Resin pumps and mains electrics share one console. Design the wall between them, 40 a year.

Datum: centreline, tray floor. The wall's front face lies against the rear of a cross bar centred 349 mm up, with M5 slot nuts. The deck is at 364 mm. The tray's side rims are 776 mm apart and 22 mm high; braces higher up leave 774 mm. Above the rims, the console's side panels are 807 mm apart. The tray has M4 threads at 0 and ±330 mm, 12 mm in front of the wall.

Two pump drives pass through, at ±215 mm and 70 mm up. Each is 56 mm round at the wall, but the wall is fitted after them, sliding over 60 mm square ends and a motor plug that rises 34 mm above the axis.

Wires cross at ±120 and ±350 mm, 170 mm up, in 20 mm grommets. Leaked resin may stand as high as the rims.

The wall carries only itself, so 1.5 mm DC01 steel is enough, laser cut, bent once and zinc plated. It is 772 mm wide. That leaves 2 mm to each tray rim, to be filled with sealant, and 1 mm to each brace. It ends 4 mm below the deck.

A 20 mm foot folds forward, to the dry side, and takes three M4 screws. Foot and ends are bedded in sealant up to the rims. At the top, two M5 screws hold the wall to the cross bar.

Each window is 66 x 70 mm. That lets the 60 mm square end through with 3 mm a side. It reaches 37 mm above the drive's axis for the plug, and 33 mm below it. Its lower edge is therefore 37 mm above the floor, higher than the 22 mm that resin can reach. Some gap stays open round the drive, and above the rims 17.5 mm stays open between each end of the wall and the side panel, so the wall stops a pool but not every splash.

The model, in build123d:

```python
"""Partition. Parts the wet bay from the electrics; its foot and ends are bedded in sealant up to the tray's rim.

z = 0 lies 6 mm below the tray's floor, and y = 0 at the console's front, 299 mm before the wall's front face.
"""

from build123d import *

UP = (0, 0, 1)
AFT = (0, 1, 0)
ADD, CUT = Mode.ADD, Mode.SUBTRACT
CLEAR = {3: 3.4, 4: 4.5, 5: 5.5, 6: 6.6, 8: 9}
SHEET = 1.5


def grid(xs, ys, z):
    return [(x, y, z) for x in xs for y in ys]


def both(size):
    return (-size, size)


BAR = 30
CONSOLE_DEEP = 560
CONSOLE_HIGH = 370
TOP_BAR_Y = (284, 511)
TOP_BAR_Z = CONSOLE_HIGH - BAR / 2
TRAY_Z = 6
WALL_Y, WALL_HALF, WALL_FOOT = TOP_BAR_Y[0] + BAR / 2, 386, 20
WALL_SCREW_X = (-330, 0, 330)
WALL_DUCT_X, WALL_DUCT_Z, WALL_DUCT_D, WALL_WINDOW = (-350, -120, 120, 350), 176, 20, (66, 70)
WALL_DUCTS = grid(WALL_DUCT_X, [WALL_Y], WALL_DUCT_Z)
TANK_X = 215
PUMP_RISE = 70


def at(point, way=UP, across=None):
    """The place at a point whose z axis looks along a way."""
    return (Plane(point, across, way) if across else Plane(origin=point, z_dir=way)).location


def outline(corners):
    """A flat face through corners (x, y), or (x, y, radius) where one is rounded."""
    face = Face(Wire.make_polygon([corner[:2] for corner in corners]))
    for x, y, radius in (corner for corner in corners if len(corner) > 2 and corner[2]):
        face = face.fillet_2d(radius, [face.vertices().sort_by_distance((x, y, 0))[0]])
    return face


def box(x0, x1, y0, y1, radius=0):
    return [(x0, y0, radius), (x1, y0, radius), (x1, y1, radius), (x0, y1, radius)]


def centred(wide, deep, radius=0, x=0, y=0):
    return box(x - wide / 2, x + wide / 2, y - deep / 2, y + deep / 2, radius)


def folded(path, thick):
    """The section of a bent sheet that lies to the left of a path; inside radii are one thickness."""
    points = [Vector(*point) for point in path]
    ways = [(b - a).normalized() for a, b in zip(points, points[1:])]
    near, far = [], []
    for point, a, b in zip(points, ways[:1] + ways, ways + ways[-1:]):
        turn = round(a.cross(b).Z, 6)
        other = point + Vector(-a.Y - b.Y, a.X + b.X) * (thick / (1 + a.dot(b)))
        near.append((point.X, point.Y, thick * (2 if turn > 0 else 1) if turn else 0))
        far.append((other.X, other.Y, thick * (1 if turn > 0 else 2) if turn else 0))
    return near + far[::-1]


def prism(corners, start, end, plane=Plane.XY, mode=ADD):
    """Extrudes an outline on a plane, from one height over it to another."""
    extrude(plane.offset(start) * outline(corners), end - start, dir=plane.z_dir, mode=mode)


def rod(d, points, way, long, mode=ADD):
    with Locations(*[at(point, way) for point in points]):
        Cylinder(d / 2, long, align=(Align.CENTER, Align.CENTER, Align.MIN), mode=mode)


def hole(d, points, way, deep):
    rod(d, points, way, deep, CUT)


def wall_foot_screws():
    return grid(WALL_SCREW_X, [WALL_Y - WALL_FOOT + 8], 0)


with BuildPart() as wall:
    prism(folded([(WALL_Y - WALL_FOOT, TRAY_Z), (WALL_Y + SHEET, TRAY_Z), (WALL_Y + SHEET, CONSOLE_HIGH - 4)], SHEET), -WALL_HALF, WALL_HALF, Plane.YZ)
    for x in both(TANK_X):
        prism(centred(*WALL_WINDOW, 5, x, TRAY_Z + PUMP_RISE + 2), -CONSOLE_DEEP, 0, Plane.XZ, CUT)
    hole(CLEAR[4], wall_foot_screws(), UP, TRAY_Z + SHEET)
    hole(CLEAR[5], grid(WALL_SCREW_X[::2], [WALL_Y], TOP_BAR_Z), AFT, SHEET)
    hole(WALL_DUCT_D, WALL_DUCTS, AFT, SHEET)

result = wall.part
```
